The left rear wheel of a small floor toy needs a cover that also carries the outer end of its axle pin.

Measure from the floor and the toy's centre plane: x forward, y outward, z up. The wheel is 18 mm across, centred at x 5.5, z 9, and fills y 24.4 to 29.4. Its fixed 2 mm pin ends at y 32.9. The body's flat side is at y 23.5 and ends below at about z 8.4. It is 1.5 mm thick and has two 2.9 mm holes, at x −6.2, z 12.5 and x 15.6, z 14. The toy's shell passes above, with its edge at z 24.6 over the axle, falling forward to z 22.9 at x 13 and z 19.6 at x 18.

If somebody presses on the toy, the pin's outer end takes 27 N upward. A child may pull at the cover with 90 N. It is seen from outside and stays on for life. We need 200,000 a year.

A shallow bowl covers the wheel and closes onto the body's side. It is moulded in ABS with a 1.5 mm wall, so it can be bonded to an ABS body. It runs from x −11.6 to 20, tops out at z 24, under the shell's edge, and stops at about z 7.4, so the wheel's lower part stays free. Forward of the axle it falls faster than the shell's edge: to about z 21.8 at x 13 and z 16.2 at x 18, which is 1.1 and 3.4 mm below it.

Two 2.8 mm pegs reach 1.4 mm into the body's holes. They place the cover. The bond holds it on and, backed by the pegs, carries the pin's load. The rim meets the body over about 48 × 1.5 = 72 mm², so 90 N spread evenly means 1.25 MPa. But a child can only hook the open lower edge, about 10.6 mm below the middle of the bond. The arch of the bond has a second moment of area of about 1,500 mm⁴, so this lever adds 90 × 10.6 × 9.6 / 1,500 = 6.1 MPa at its two lower ends, about 7 MPa in all. ABS yields near 40 MPa, so a sound solvent weld holds. It must run right down to both ends, and the first mouldings must be pulled at the lower edge with 90 N to prove it.

Inside, a 4.2 mm boss ends at y 29.7, 0.3 mm from the wheel. Its blind 2.02 mm hole takes the pin and leaves the outside closed. The cover's lower edge trims the boss to 0.6 mm under the pin, but the 27 N bears on its upper side, which is 1 mm thick. A forked groove, 0.6 wide and 0.3 deep, decorates the face.

The model, in CadQuery:

```python
"""Fairing left."""

import math
import cadquery as cq

WALL = 1.5
RIB_DRAFT = 0.6
PEG_D = 2.8
REAR_WHEEL_D = 18
REAR_AXLE = (5.5, REAR_WHEEL_D / 2)
BODY_HALF = 23.5
SWIRL_W, SWIRL_DEEP = 0.6, 0.3
FAIRING_ROWS = [(0, -11.6, 20, 24), (3, -11.4, 19.7, 23.7), (6, -10, 18.4, 22.4), (8.5, -7.5, 16.1, 20), (10.3, -3.8, 13, 16.4), (11.3, 0.6, 9.2, 12.4)]
FAIRING_Z, FAIRING_PEGS = 7.3, [(-6.2, 12.5), (15.6, 14)]
FAIRING_FORK, FAIRING_BRANCH = (4.6, 14.5), (9.5, 42)  # a forked groove: its fork, and each branch's length and rise
REAR_WHEEL_Y = (24.4, 29.4)
REAR_PIN_Y = 22.9
REAR_PIN_L = 10
SHAFT_D = 2


def side(y, at=(0, 0), turn=0):
    """The plane at y on which a sketch has the product's x and z; its normal is -Y."""
    return cq.Plane(origin=(at[0], y, at[1]), xDir=(math.cos(math.radians(turn)), 0, math.sin(math.radians(turn))), normal=(0, -1, 0))


def post(at, y0, y1, d, draft=RIB_DRAFT):
    """A boss or core pin along Y at (x, z), d across at y0 and widening toward y1."""
    length = abs(y1 - y0)
    return cq.Solid.makeCone(d / 2, d / 2 + length * math.tan(math.radians(draft)), length, cq.Vector(at[0], y0, at[1]), cq.Vector(0, y1 - y0, 0))


def eased(rows, count):
    """Rows at even steps, on curves that pass through the given ones and never overshoot them."""
    steps = [math.hypot(b[0] - a[0], max(abs(v - u) for u, v in zip(a[1:], b[1:]))) for a, b in zip(rows, rows[1:])]
    rates = [[(v - u) / h for u, v in zip(a, b)] for a, b, h in zip(rows, rows[1:], steps)]
    slopes = [rates[0], *([2 * p * q / (p + q) if p * q > 0 else 0 for p, q in zip(a, b)] for a, b in zip(rates, rates[1:])), rates[-1]]
    out = []
    for i in range(count):
        s, k = i * sum(steps) / (count - 1), 0
        while k < len(steps) - 1 and s > steps[k]:
            s, k = s - steps[k], k + 1
        t, h = s / steps[k], steps[k]
        out.append([(1 + 2 * t) * (1 - t) ** 2 * a + t * (1 - t) ** 2 * h * p + t * t * (3 - 2 * t) * b + t * t * (t - 1) * h * q for a, b, p, q in zip(rows[k], rows[k + 1], slopes[k], slopes[k + 1])])
    return out


def lean(rows, k, column):
    """The angle at which a column runs along the first one at row k."""
    a, b = rows[max(k - 1, 0)], rows[min(k + 1, len(rows) - 1)]
    return math.atan2(b[column] - a[column], b[0] - a[0])


def fairing_form(inset=0.0):
    """The left wheel fairing as a solid, inset from its skin; it reaches past its rim and below its lower edge."""
    rows, arches = eased(FAIRING_ROWS, 9), []
    for k, (y, rear, front, top) in enumerate(rows):
        slope = lean(rows, k, 3)
        y, less = BODY_HALF + y + inset * math.sin(slope) - (k == 0) * (0.3 + inset / 4), inset * math.cos(slope)
        rear, front, top, mid, low = rear + less, front - less, top - less, (rear + front) / 2, FAIRING_Z - 1 - inset
        quarters = [
            cq.Edge.makeBezier([cq.Vector(x, y, low), cq.Vector(x, y, low + 0.66 * (top - low)), cq.Vector(mid + 0.62 * (x - mid), y, top), cq.Vector(mid, y, top)])
            for x in (rear, front)
        ]
        arches.append(cq.Wire.assembleEdges([*quarters, cq.Edge.makeLine(cq.Vector(rear, y, low), cq.Vector(front, y, low))]))
    return cq.Workplane(obj=cq.Solid.makeLoft(arches))


def fairing_blank():
    room = fairing_form(WALL)
    for at in FAIRING_PEGS:
        room = room.cut(post(at, BODY_HALF - 1, BODY_HALF + 12, PEG_D + 0.6))
    room = room.cut(post(REAR_AXLE, REAR_WHEEL_Y[1] + 0.3, BODY_HALF + 12, 4.2))

    length, rise = FAIRING_BRANCH
    grooves = cq.Workplane()
    for way in (-90, rise, 180 - rise):
        branch = cq.Workplane(side(BODY_HALF + 13, FAIRING_FORK, way)).box(length, SWIRL_W, 12, centered=(False, True, False))
        grooves = grooves.add(branch) if not grooves.vals() else grooves.union(branch)
    grooves = grooves.cut(fairing_form(SWIRL_DEEP))

    # the rim is flat and the lower edge has draft
    y0, y1, low = BODY_HALF + 13, BODY_HALF + 0.03, FAIRING_Z + 0.15
    limits = (
        cq.Workplane("YZ", origin=(-20, 0, 0))
        .polyline([(y0, low), (y1, low - (y0 - y1) * math.tan(math.radians(RIB_DRAFT))), (y1, 40), (y0, 40)])
        .close()
        .extrude(50)
    )

    fairing = fairing_form().cut(grooves).cut(room).intersect(limits)
    for at in FAIRING_PEGS:
        fairing = fairing.union(post(at, BODY_HALF - WALL + 0.1, BODY_HALF + 0.5, PEG_D))
    return fairing.cut(post(REAR_AXLE, REAR_PIN_Y + REAR_PIN_L + 0.15, REAR_WHEEL_Y[1], SHAFT_D + 0.02))


result = fairing_blank()
```
